Across the top of a delivery robot's arch, a rib ties two uprights together and carries the display's bracket. Coordinates in mm: x from the wheel axle toward the doors, y from the middle, z from the floor.

- Uprights: rear faces at x -104, with M5 slot nuts at y ±204, z 790 and 810.
- Display bracket: a steel channel 72 wide, to be welded to the rear face between about z 959 and 974. Someone leaning on the display puts 250 N on it, up to 154 behind the rib.
- An aluminium beam lies against the front face, with M5 threads at y ±47 and ±96, z 962. It joins this rib to another one ahead and takes twist.
- The lining below hangs from two M4 screws, driven from the front at y ±120, z 962.
- Room at mid-width: lining's top z 954, cover's inside z 974. Lower down, liners fill y ±194 up to z 870.
- A camera cable crosses above the beam at y -60.
- 800 a year.

Leaning on the display gives up to 250 N x 154 mm = 39 N m, which tries to twist the rib about its length. A flat plate is weak in twist, so four 5.5 mm holes bolt it to the beam in front, which takes that moment. The plate itself then ties the uprights and carries load in its own plane.

Steel suits the welded bracket. I laser-cut the rib from 4 mm S355 and powder-coat it after welding. That thickness also holds M4 threads for the lining's two screws.

The outline follows the room: a bow about 18 mm deep at mid-width between lining and cover, with a leg at each end running down outside the liners to z 780. Each leg has two 5.5 mm holes for the upright's bolts, 20 mm apart, so the joint also resists racking.

A notch 7 mm wide in the upper edge at y -60 passes the camera cable.

The part in build123d (millimetres):

```python
"""Rear crossmember."""

import math
from build123d import *

WALL = 3
THIN = 2.5
SEAM = 0.6
CLEAR = {3: 3.4, 4: 4.5, 5: 5.5, 6: 6.6, 2.2: 2.6, 2.9: 3.3, 3.5: 3.9}  # clearance hole by screw
BAY = 191  # half width between the liners
ARCH = [(-245, 222, 800, 208, 930), (-180, 223, 815, 202, 953), (-120, 226, 856, 192, 973), (-70, 228, 886, 182, 982), (30, 226, 915, 172, 986)]
VAULT = [(-245, 216, 199, 913, 18), (-190, 208, 192, 925, 19), (-150, 192, 187, 935, 25), (-105, 191, 186, 949, 36), (-65, 191, 186, 968, 34), (30, 191, 186, 974, 34)]
BRIDGE_EAR = (120, 962)  # y, z
HEAVY = 4
UPRIGHT_X = (-124, 95)
UPRIGHT_Y = 204
CROSS_X, CROSS_BOLTS = (UPRIGHT_X[0] - 20 - HEAVY, UPRIGHT_X[0] + 20), (790, 810)
CAMERA_LANE = -60
BEAM_GROOVE = (7, 3)
BEAM_BOLTS = [[(y, z) for y in (-96, -47, 47, 96)] for z in (951.5, 962)]  # through the front and the rear crossmember


def tan(degrees):
    return math.tan(math.radians(degrees))


def pair(point):
    """A point (y, z) and its mirror image."""
    return [(-point[0], point[1]), point]


def oblong(u0, u1, v0, v1, radius=0):
    return [(u0, v0, radius), (u1, v0, radius), (u1, v1, radius), (u0, v1, radius)]


def outline(corners, inset=0):
    """A closed wire through corners (u, v, radius), moved inward by inset."""
    points = [Vector(*c[:2]) for c in corners]
    hand = math.copysign(1, sum(a.cross(b).Z for a, b in zip(points, points[1:] + points[:1])))
    turns = []
    for before, p, after, corner in zip(points[-1:] + points, points, points[1:] + points[:1], corners):
        a, b = (p - before).normalized(), (after - p).normalized()
        angle = math.atan2(a.cross(b).Z, a.dot(b))
        p += Vector(-a.Y - b.Y, a.X + b.X) * (hand * inset / (1 + a.dot(b)))
        radius = max(corner[2] - inset * hand * math.copysign(1, angle), 0.6) if any(corner[2:]) else 0
        reach = radius * math.tan(abs(angle) / 2)
        turns.append((p - a * reach, p + (b - a).normalized() * (radius / math.cos(angle / 2) - radius), p + b * reach) if radius else (p,))
    edges = []
    for turn, following in zip(turns, turns[1:] + turns[:1]):
        if len(turn) > 1:
            edges.append(Edge.make_three_point_arc(*turn))
        edges.append(Edge.make_line(turn[-1], following[0]))
    return Wire(edges)


def peg(at, way, radius, length, draft=0):
    """A cylinder from at along way; with draft, a cone that widens that way."""
    plane = Plane(at, z_dir=way)
    return Solid.make_cone(radius, radius + length * tan(draft), length, plane) if draft else Solid.make_cylinder(radius, length, plane)


def blend(rows, at):
    """The row at this place, on curves through the given rows that never overshoot them."""
    rates = [[(v - u) / (b[0] - a[0]) for u, v in zip(a[1:], b[1:])] for a, b in zip(rows, rows[1:])]
    slopes = [rates[0], *([2 * p * q / (p + q) if p * q > 0 else 0 for p, q in zip(a, b)] for a, b in zip(rates, rates[1:])), rates[-1]]
    k = max(0, min(sum(at >= row[0] for row in rows) - 1, len(rows) - 2))
    step = rows[k + 1][0] - rows[k][0]
    t = (at - rows[k][0]) / step
    return [(1 - t) ** 2 * ((1 + 2 * t) * a + t * step * p) + t * t * ((3 - 2 * t) * b + (t - 1) * step * q)
            for a, b, p, q in zip(rows[k][1:], rows[k + 1][1:], slopes[k], slopes[k + 1])]


def holes(plane, points, d, start, end):
    """Round holes along the plane's normal."""
    return [peg(plane.from_local_coords((*p[:2], start)), plane.z_dir, d / 2, end - start) for p in points]


YZ = Plane.YZ
PX = Vector(1, 0, 0)
CUT, KEEP = Mode.SUBTRACT, Mode.INTERSECT


def arch_section(x, inset):
    knee_y, knee_z, shoulder, top = blend(ARCH, x)
    half = [(knee_y + 4, 750), (knee_y, knee_z, 40), (shoulder, top - 5, 34)]
    return outline([*half, (0, top + 1, 2000), *((-p[0], *p[1:]) for p in half[::-1])], inset)


def vault_section(x, inset):
    foot, shoulder, top, radius = blend(VAULT, x)
    return outline([(foot, 740), (shoulder, top - 3, radius), (0, top + 1, 2000), (-shoulder, top - 3, radius), (-foot, 740)], -inset)


def pierce(plane, start, end, *patterns):
    """Cutters for hole patterns, each given as (points, diameter)."""
    return [hole for points, d in patterns for hole in holes(plane, points, d, start, end)]


def make_crossmember(x, notch, *patterns):
    with BuildPart() as rib:
        with BuildSketch(YZ.offset(x)):
            add(Face(arch_section(x, THIN + 1)))
            add(Face(vault_section(x + HEAVY, THIN + 1.1)), mode=CUT)
            add(Face(outline(oblong(-UPRIGHT_Y - 10, UPRIGHT_Y + 10, CROSS_BOLTS[0] - 10, 1000))), mode=KEEP)
            add(Face(outline(oblong(-BAY - WALL - SEAM, BAY + WALL + SEAM, 700, 875, 2))), mode=CUT)
            with Locations((CAMERA_LANE, blend(ARCH, x)[-1])):
                SlotOverall(2 * notch, BEAM_GROOVE[0], rotation=90, mode=CUT)  # for the camera's cable
        extrude(amount=HEAVY, dir=PX)
        add(pierce(YZ, x, x + HEAVY, ([(side * UPRIGHT_Y, z) for side in (-1, 1) for z in CROSS_BOLTS], CLEAR[5]), *patterns), mode=CUT)
    return rib.part


result = make_crossmember(CROSS_X[1], 11, (BEAM_BOLTS[1], CLEAR[5]), (pair(BRIDGE_EAR), 4))
```
